Technicians must reach the pipetting head of a bench instrument to change its seals. This removable guard wraps around the head's front and sides. Datum: middle of the column's front face at the guard's lower edge; y to the rear, z up.
- Screen surround above: lower edge at z = 82, front at y = -165, 310 mm wide, vertical corners rounded to 20 mm.
- Side panels: outer faces 310 mm apart, front edges at y = 3.1. They also run above the guard at z = 82, with an inside corner of 15.5 mm radius.
- M5 thumb screws with 20 mm heads go into both sides at y = -119 and -59, z = 59.
- The moving carriage reaches forward to y = -112.
- People lean on the front with 50 N.
- One person takes it off and refits it by hand.
- Wiped with 70% ethanol.
- 200 a year.

One strip, 81.5 mm high, is folded into a U that continues the surround's outline: 310 mm wide, front at y = -165, outer corner radius 20 mm. Its upper edge and rear ends keep 0.5 mm from the neighbours. The upper rear corners are rounded to 15 mm, so that gap stays even around the panels' 15.5 mm corners.

Leaning is the only real load. With the front taken as a simple beam, 50 N gives 50 x 310 / 4 / (81.5 x 1.52² / 6) = 123 MPa, which 5052-H32 takes without a lasting bend. The front would bow at most 19 mm, and 51 mm are free before the carriage.

Four 7 mm holes leave the M5 thumb screws 1 mm of play all round, so the guard goes on without forcing. The 20 mm heads cover them.

It is laser-cut and folded from 1.52 mm aluminium and powder coated. It weighs about 0.2 kg, easy to hold in one hand while the other turns the screws.

The model, in build123d:

```python
"""Band."""

from build123d import *

RIGHT = (1, 0, 0)
AFT = (0, 1, 0)
CUT = Mode.SUBTRACT
SHEET = 1.52
BEND_R = 1.6
GAP = 0.5
BEND = SHEET + BEND_R
SIDE_X = 155
BAND_FRONT, BAND_Z, BAND_TOP, BAND_R, BAND_END_R = -165, 318, 400, 20, 15
KNOB_Y = (-119, -59)
KNOB_Z = 377
KNOB_M = 5


def facing(spot, way):
    """A place whose z points along way."""
    return Location(Plane(spot, x_dir=AFT if Vector(way).X else RIGHT, z_dir=way))


def disc(d, z0, z1, mode=Mode.ADD):
    with Locations((0, 0, (z0 + z1) / 2)):
        Cylinder(d / 2, z1 - z0, mode=mode)


def folded(plane, span, *skin, t=SHEET, r=BEND_R):
    """Bent sheet whose outer skin runs anticlockwise through the points, over a span along the plane's normal."""
    with BuildSketch(plane.offset(span[0])) as section:
        with BuildLine():
            Polyline(*skin)
            offset(amount=t, side=Side.LEFT)
        make_face()
        for corner in skin[1:-1]:
            for nearest, radius in ((1, r), (0, r + t)):
                fillet(section.vertices().sort_by_distance(corner)[nearest], radius)
    extrude(section.sketch, span[1] - span[0], dir=plane.z_dir)


def drill(spots, way, d, depth):
    """Holes that open toward way."""
    with Locations(*[facing(spot, way) for spot in spots]):
        disc(d, -depth, 0, CUT)


end = BEND - GAP
with BuildPart() as band:
    folded(Plane.XY, (0, BAND_TOP - GAP - BAND_Z), (-SIDE_X, end), (-SIDE_X, BAND_FRONT), (SIDE_X, BAND_FRONT), (SIDE_X, end), r=BAND_R - SHEET)
    fillet(band.edges().filter_by(Axis.X).group_by(Axis.Y)[-1].group_by(Axis.Z)[-1], BAND_END_R)
    drill([(SIDE_X, y, KNOB_Z - BAND_Z) for y in KNOB_Y], RIGHT, KNOB_M + 2, 2 * SIDE_X)

result = band.part
```
